We need 150,000 a year of the left upper foreleg of a hand-posed toy horse, a link that turns on a pin fixed in the torso and on another fixed in the lower leg, with friction holding both. From the shoulder axis at the link's inner face, the torso bears on that face with a ring 19 mm across and 1.7 mm wide, and the 8 mm pin's 14.5 mm cap seats 12 mm outward; the knee axis is 54.5 mm below, where the lower leg's 13.5 mm eye reaches 6.2 mm outward and a 4.6 mm pin's 11.2 mm cap seats at 11.4 mm. The lower leg's stop faces lie at -36 and 216 degrees when straight (from rearward toward up) and must allow 62 degrees back and 50 forward, while a child may pull 67 N sideways at the sole, 108.7 mm below the shoulder.

The sideways pull governs: it pries at the torso ring's edge with 67 x 108.7 / 9.5 = 767 N. So I put a ring wall 19 mm across straight over the torso's ring, with an 11.8 mm hub inside it for the pin, and three ribs that tie both to the rim of the dome. The rest is a shell about 2.6 mm thick at the dome, open toward the body so that one core forms it all, imitation hose included.

The cap sits in a 21 mm recess. At the knee an eye 5.2 mm thick lies over the lower leg's, with a 0.7 mm radius where it leaves the link. Stop faces at 26 and 166 degrees give the travel.

Both pin holes are 0.15 mm over the stems and have three crush ribs each, which centre the pin without stretching the whole eye. Injection-moulded ABS suits the shell and its engraved forearm guard.

CAD program (CadQuery, mm):

```python
"""Upper foreleg left."""

import math
import cadquery as cq

WALL = 2.5
DRAFT = 1
PLAY = 0.2  # between faces that pass each other
FIT = 0.15  # by which a hole is larger than its pin
LEAD = 0.3  # lead-in chamfers
LINE_W = 0.9
ARM_L = 54.5


def polar(radius, angle, about=(0, 0)):
    return about[0] + radius * math.cos(math.radians(angle)), about[1] + radius * math.sin(math.radians(angle))


LARGE_STEM, SMALL_STEM = (8, 11, 1.8), (4.6, 5.9, 1.7)  # (stem under the cap, staked head, its height)
GRIP = 0.16  # by which a pin is larger than the circle of its ribs
CRUSH_RIB_R, CRUSH_RIB_L = 0.4, 1.5
BRAKE_W = 1.7
LAP = 6
EYE_TOP = 11.4
EYE_D = 13.5
EYE_GAP = 0.45
EYE_RIM_H = 0.8
EYE_ROOT_R = 0.7
SMALL_CAP_D = 11.2
ARM_END = (26, 166)
LARGE_CAP_D = 14.5
RECESS_D, RECESS_FLOOR, RECESS_STEP = 21, 12, 0.8
MARK_W, MARK_H, MARK_ARC, TWIN_MARK_W, TWIN_MARK_PITCH = 2.8, 0.8, 44, 1.6, 2.7
HUB_D, BRAKE_D = 11.8, 19  # a leg's hub, and the ring wall round it that bears on the torso
RIB_T = 1.4
ARM_PARTING = 4.4
ARM_ROWS = [
    (0, 14.2),
    (-8.3, 12.4, 8.5, 12.4, 6.6, 2.2, 0), (-14.5, 7.4, 14.9, 7.4, 10, 2.5, 0), (-17.3, 0, 17.8, 0, 11.4, 2.8, 0), (-16.2, -10, 16.8, -10, 10.8, 2.8, 0),
    (-12.2, -19, 13.2, -19, 9.5, 2.8, 0), (-8.7, -28, 9.7, -28, 8.2, 3.1, 0), (-7.8, -38, 8.3, -38, 7.4, 3.4, 0), (-8.3, -47, 9.4, -47, 7.3, 3.4, 0),
    (-8.7, -55, 10, -55, 7.2, 3.4, 0)]
ARM_ROOM = [
    (0, 11.5),
    (-6.9, 10, 7, 10, 7.4, 2.2, 0), (-11.9, 6, 12.2, 6, 11.8, 2.6, 0), (-14.4, 0, 14.9, 0, 13.7, 2.9, 0), (-13.4, -9.3, 14, -9.3, 13.2, 2.9, 0),
    (-9.6, -18, 10.6, -18, 11.9, 3, 0), (-5.9, -28, 6.9, -28, 10.5, 3.5, 0), (-5, -37, 5.5, -37, 9.9, 3.8, 0), (-4.7, -43, 5.7, -43, 8.7, 3.8, 0),
    (0.5, -45.5)]
GUARD, GUARD_RIBS, GUARD_PITCH, GUARD_DEEP = [(-13, -22.5), (-0.5, -22.5), (-0.5, -47), (-13, -47)], 3, 7.3, 0.45


def spline(knots, values, level=(False, False)):
    """A cubic spline as a function; each end is straight, or level."""
    gaps = [b - a for a, b in zip(knots, knots[1:])]
    rates = [(b - a) / g for a, b, g in zip(values, values[1:], gaps)]
    rows = [(0, 2, 1, 6 * rates[0] / gaps[0]) if level[0] else (0, 1, 0, 0)]
    rows += [(g, 2 * (g + h), h, 6 * (q - p)) for g, h, p, q in zip(gaps, gaps[1:], rates, rates[1:])]
    rows += [(1, 2, 0, -6 * rates[-1] / gaps[-1]) if level[1] else (0, 1, 0, 0)]
    swept = [(0, 0)]
    for before, own, after, load in rows:
        pivot = own - before * swept[-1][0]
        swept.append((after / pivot, (load - before * swept[-1][1]) / pivot))
    bends = [0]
    for after, load in swept[:0:-1]:
        bends = [load - after * bends[0], *bends]

    def value(t):
        i = sum(knot <= t for knot in knots[1:-1])
        u = (t - knots[i]) / gaps[i]
        v = 1 - u
        return v * values[i] + u * values[i + 1] + ((v**3 - v) * bends[i] + (u**3 - u) * bends[i + 1]) * gaps[i] ** 2 / 6

    return value


def within(line, margin, lift):
    xs, ys = zip(*line)
    x0, x1, y0, y1 = min(xs) - margin, max(xs) + margin, min(ys) - margin, max(ys) + margin
    return lambda x, y: lift(x, y) if x0 < x < x1 and y0 < y < y1 else 0


def mound(width, height, at):
    """Relief: a round swelling, or a dimple."""
    return within([at], width / 2, lambda x, y: height * max(0, 1 - (2 * math.dist(at, (x, y)) / width) ** 2) ** 2)


def sections(rows, step, count, relief=(), under=None, inset=0):
    """The points of a skin, section by section. See skin()."""
    tips = [len(rows[0]) == 2, len(rows[-1]) == 2]
    rows = [(*r, *r, 0, *rows[1 if r is rows[0] else -2][5:]) if len(r) == 2 else r for r in rows]
    knots = [0]
    for p, q in zip(rows, rows[1:]):
        knots.append(knots[-1] + math.hypot((math.dist(p[:2], q[:2]) + math.dist(p[2:4], q[2:4])) / 2, (q[4] - p[4]) / 2))
    columns = zip(*(((ax + bx) / 2, (ay + by) / 2, n, lean, (bx - ax) / 2, (by - ay) / 2, high) for ax, ay, bx, by, high, n, lean in rows))
    curves = [spline(knots, column, tips if k < 4 else (False, False)) for k, column in enumerate(columns)]
    first, last, total = 0.4 * tips[0], knots[-1] - 0.4 * tips[1], round(knots[-1] / step)
    past = 3 if under is None else count // 2
    turns = [math.pi * (k + 0.5) / count for k in range(-past, count + past)]

    def point(row, turn):
        x, y, n, lean, dx, dy, high = row
        s = -math.cos(turn)
        return x + dx * s, y + dy * s, math.copysign(high * math.sqrt(1 - abs(s) ** n) * (1 + lean * s), math.sin(turn))

    out = []
    for i in range(total + 1):
        t = first + (last - first) * i / total
        row, ahead = ([c(u) for c in curves] for u in (t, t + 0.01))
        ring = []
        for turn in turns:
            p = point(row, turn)
            (ux, uy, uz), (vx, vy, vz) = ([b - a for a, b in zip(*pair)] for pair in ((p, point(ahead, turn)), (point(row, turn - 0.01), point(row, turn + 0.01))))
            normal = (uy * vz - uz * vy, uz * vx - ux * vz, ux * vy - uy * vx)
            lift = (sum(form(*p[:2]) for form in (under if p[2] < 0 and under is not None else relief)) - inset) / math.hypot(*normal)
            ring.append(tuple(a + lift * b for a, b in zip(p, normal)))
        out.append(ring)
    return out


def skin(rows, step=2.5, count=24, relief=(), under=None, inset=0, at=0):
    """A smooth solid, lofted through rows (ax, ay, bx, by, high, n, lean): each is a rib from a to b across the side outline, b to the left of the run.
    high: how far it stands out of its plane z = at; n: 2 an ellipse, 6 nearly square; lean: fuller toward b. A row of two numbers is a round tip.
    relief lifts the upper side; under (a relief, or empty) gives it a lower side too; inset sinks all of it. step and count say how fine it is."""
    rings = [[cq.Vector(x, y, z + at) for x, y, z in ring] for ring in sections(rows, step, count, relief, under, inset)]
    surface = cq.Face.makeSplineApprox(rings, tol=0, minDeg=3)
    # The rails along the skin are longer than its two end sections; trimmed to their full range, all run the way of their curves
    start, end, rail, other_rail = (edge.trim(0, 1) for edge in sorted(surface.Edges(), key=lambda e: e.Length()))
    closing = [(rail, other_rail), *((edge, cq.Edge.makeLine(edge.startPoint(), edge.endPoint())) for edge in (start, end))]
    shell = cq.Shell.makeShell([surface, *(cq.Face.makeRuledSurface(*edges) for edges in closing)])
    body = cq.Workplane(obj=cq.Solid.makeSolid(shell))
    if under is None:
        upper = cq.Workplane(origin=(0, 0, at)).box(200, 200, 60, centered=(True, True, False))
        body = body.intersect(upper)
    return body


def turned(profile, at=(0, 0)):
    """Revolves a profile of (radius, z) about a place."""
    return (
        cq.Workplane("XZ")
        .polyline([(0, profile[0][1]), *profile, (0, profile[-1][1])])
        .close()
        .revolve(360, (0, 0, 0), (0, 1, 0))
        .translate((*at, 0))
    )


def funnel(at, d, start, end, flare=DRAFT):
    """A round feature of diameter d at its start, which widens toward its end, or narrows if flare is negative."""
    return turned([(d / 2, start), (d / 2 + abs(end - start) * math.tan(math.radians(flare)), end)], at)


def border(width, height, at):
    """An engraved line just inside the edge of a rectangle."""
    return (
        cq.Workplane(origin=(*at, -1))
        .rect(width, height)
        .rect(width - 2 * LINE_W, height - 2 * LINE_W)
        .extrude(40)
    )


def stem_r(stem, depth):
    """A pin's radius that far under its cap."""
    return stem[0] / 2 - depth * math.tan(math.radians(DRAFT / 2))


def pin_hole(at, stem, cap, mouth, end):
    """A hole that narrows as the pin does whose cap lies at that height. It has a lead-in, and ends in three crush ribs."""
    wide, narrow = (stem_r(stem, cap - z) + FIT / 2 for z in (mouth - LEAD, end))
    hole = turned([(narrow, end), (wide, mouth - LEAD), (wide + LEAD + PLAY, mouth + PLAY)], at)
    for way in (90, 210, 330):
        hole = hole.cut(turned([(CRUSH_RIB_R, end), (CRUSH_RIB_R, end + CRUSH_RIB_L), (CRUSH_RIB_R / 4, end + CRUSH_RIB_L + 1)],
                               polar(stem_r(stem, cap - end) - GRIP / 2 + CRUSH_RIB_R, way, at)))
    return hole


def shoulders(at, start, end, parting):
    """Cuts a link back between two directions from a pivot; the faces have draft both ways from the parting."""
    def fan(z):
        apex = polar(-abs(z - parting) * math.tan(math.radians(DRAFT)) / math.sin(math.radians(end - start) / 2), (start + end) / 2, at)
        points = [apex, *(polar(18, start + (end - start) * k / 4, apex) for k in range(5))]
        return cq.Wire.makePolygon([cq.Vector(*p, z) for p in points], close=True)

    return cq.Workplane(obj=cq.Solid.makeLoft([fan(parting + rising) for rising in (-15, 0, 15)], True))


def recess_marks():
    """On the floor round a large cap: a block on a short arc above and below it, two narrow ones before and behind."""
    inner, reach = LARGE_CAP_D / 2 + LEAD, (RECESS_D - LARGE_CAP_D) / 2
    start, height = (0, 0, RECESS_FLOOR - 0.5), MARK_H + 0.5
    marks = (
        cq.Workplane(origin=start)
        .rarray(2 * inner + reach - 1, TWIN_MARK_PITCH, 2, 2)
        .rect(reach + 1, TWIN_MARK_W)
        .extrude(height)
    )
    for way in (90, 270):
        arc = (
            cq.Workplane(origin=start)
            .moveTo(0, 0)
            .lineTo(*polar(inner + LINE_W, way - MARK_ARC / 2))
            .threePointArc(polar(inner + LINE_W, way), polar(inner + LINE_W, way + MARK_ARC / 2))
            .close()
            .extrude(height)
        )
        block = (
            cq.Workplane(origin=start)
            .center(*polar(inner + reach / 2 - 0.5, way))
            .rect(MARK_W, reach + 1)
            .extrude(height)
        )
        marks = marks.union(arc).union(block)
    return marks.cut(cq.Workplane(origin=start).circle(inner).extrude(height))


knee = (0, -ARM_L)

(x0, y0), (x1, y1) = GUARD[0], GUARD[2]
guard = border(x1 - x0, y0 - y1, ((x0 + x1) / 2, (y0 + y1) / 2))
for k in range(GUARD_RIBS):
    guard = guard.union(border(9, 4.4, (-8.3, y0 - 5 - k * GUARD_PITCH)))

outside = skin(ARM_ROWS, 1.5, 28, under=(), at=ARM_PARTING)
sunk = skin(ARM_ROWS, 1.5, 28, under=(), inset=GUARD_DEEP, at=ARM_PARTING)
outside = outside.cut(guard.cut(sunk))

# The eye that turns on a small pin; the cap lies sunk in its rim
outside = (
    outside
    .cut(shoulders(knee, ARM_END[1], ARM_END[0] + 360, ARM_PARTING))
    .union(funnel(knee, EYE_D, LAP - 1, EYE_TOP + EYE_RIM_H, -DRAFT))
    .cut(funnel(knee, SMALL_CAP_D + 2 * FIT, EYE_TOP, EYE_TOP + 4))
    .cut(pin_hole(knee, SMALL_STEM, EYE_TOP, EYE_TOP, LAP + PLAY))
)

# The recess for the cap, with a step round it and marks on its floor
recess_step = cq.Workplane(origin=(0, 0, ARM_PARTING + 1)).circle(RECESS_D / 2 + RECESS_STEP).extrude(40).cut(sunk)
outside = (
    outside
    .cut(recess_step)
    .cut(funnel((0, 0), RECESS_D, RECESS_FLOOR, RECESS_FLOOR + 6))
    .union(recess_marks())
    .cut(pin_hole((0, 0), LARGE_STEM, RECESS_FLOOR, RECESS_FLOOR, ARM_PARTING))
)

hose = [(5.5, 1.6, (0.5, y)) for y in range(-22, -43, -4)]  # imitation machinery
inside = skin(ARM_ROOM, 1, 32, [mound(d, -high, at) for d, high, at in hose], at=-0.5)
inside = inside.cut(funnel((0, 0), RECESS_D + 2 * WALL, RECESS_FLOOR - WALL, 20))

# The ring wall that bears on the torso, the hub inside it, and ribs that tie both to the rim
inside = (
    inside
    .cut(funnel((0, 0), BRAKE_D, -1, 20))
    .union(funnel((0, 0), BRAKE_D - 2 * BRAKE_W, -1, RECESS_FLOOR - WALL, -DRAFT))
    .cut(funnel((0, 0), HUB_D, -1, 20))
)
for way in (90, 210, 330):
    downward = cq.Plane(origin=(*polar(16, way), 16), xDir=(*polar(1, way), 0), normal=(0, 0, -1))
    inside = inside.cut(cq.Workplane(downward).rect(26, RIB_T + 0.3).extrude(16 - 1.5, taper=DRAFT / 2))

# The room for the other link's eye, rounded where this link's eye leaves it
pocket = funnel(knee, EYE_D + 2 * EYE_GAP, LAP + PLAY, -8).faces(">Z").edges().fillet(EYE_ROOT_R)

inside = (
    inside
    .union(cq.Workplane(origin=(0, -25, -20)).box(70, 120, 20, centered=(True, True, False)))
    .union(funnel((0, 0), 2 * stem_r(LARGE_STEM, RECESS_FLOOR - ARM_PARTING) + FIT, ARM_PARTING, 0, DRAFT / 2))
    .union(pocket)
)

result = outside.cut(inside)
```
